The ankle hinge of a lifting suit swings 40° each way and ends on a steel pin. Design the cushion that keeps metal from striking metal there.

- The pin is 6 mm in diameter and crosses a fork whose cheeks are 20.2 mm apart.
- Between the cheeks swings a link 18 mm thick. It has a curved notch 11 mm wide, centred on the pin's path 20 mm from the hinge.
- Only the ends of the notch may touch the cushion; along the way it must run clear.
- At the end of travel it takes about 20 N m, so 1 kN at that radius.
- It must stay on the pin without glue, and be renewable.
- It meets water, grit and thousands of steps a day.
- Ten are needed a year.

A short length of polyurethane tube over the pin is enough. Polyurethane takes wear and repeated squeezing better than plain rubber. Stock 10 mm tube usually has a bore of 6.5 mm or more, which would sit loose on the pin, so I make the sleeve from 10 mm rod, drilled to a finished bore of 5.8 mm and sawn off.

The outside is 10 mm, which leaves nearly 0.5 mm to each side of the 11 mm notch. The sleeve therefore doesn't rub during a step and meets only the notch's ends. The wall is 2.1 mm, so the free bore is 5.8 mm. Stretched over the 6 mm pin, the sleeve grips by itself, and when it is worn it comes free as the pin is driven out.

I cut it 16 mm long. That covers most of the 18 mm link and still leaves about 2 mm to each cheek, room for the urethane to bulge when it is squeezed. At 1 kN the pressure over the pin's width is 1,000 / (6 × 16), or about 10 MPa.

CAD program (OpenSCAD, mm):

```openscad
// Ankle stop sleeve.

$fn = 96;

SLEEVE_WALL = 2.1;
ANKLE_STOP_SLEEVE = 10;
ANKLE_SLEEVE_H = 16;

eps = 0.01;

module tube(d, wall, z0, z1) {
    translate([0, 0, z0])
        difference() {
            cylinder(d = d, h = z1 - z0);
            translate([0, 0, -eps])
                cylinder(d = d - 2 * wall, h = z1 - z0 + 2 * eps);
        }
}

outside = ANKLE_STOP_SLEEVE;
length = ANKLE_SLEEVE_H;

tube(outside, SLEEVE_WALL, 0, length);
```
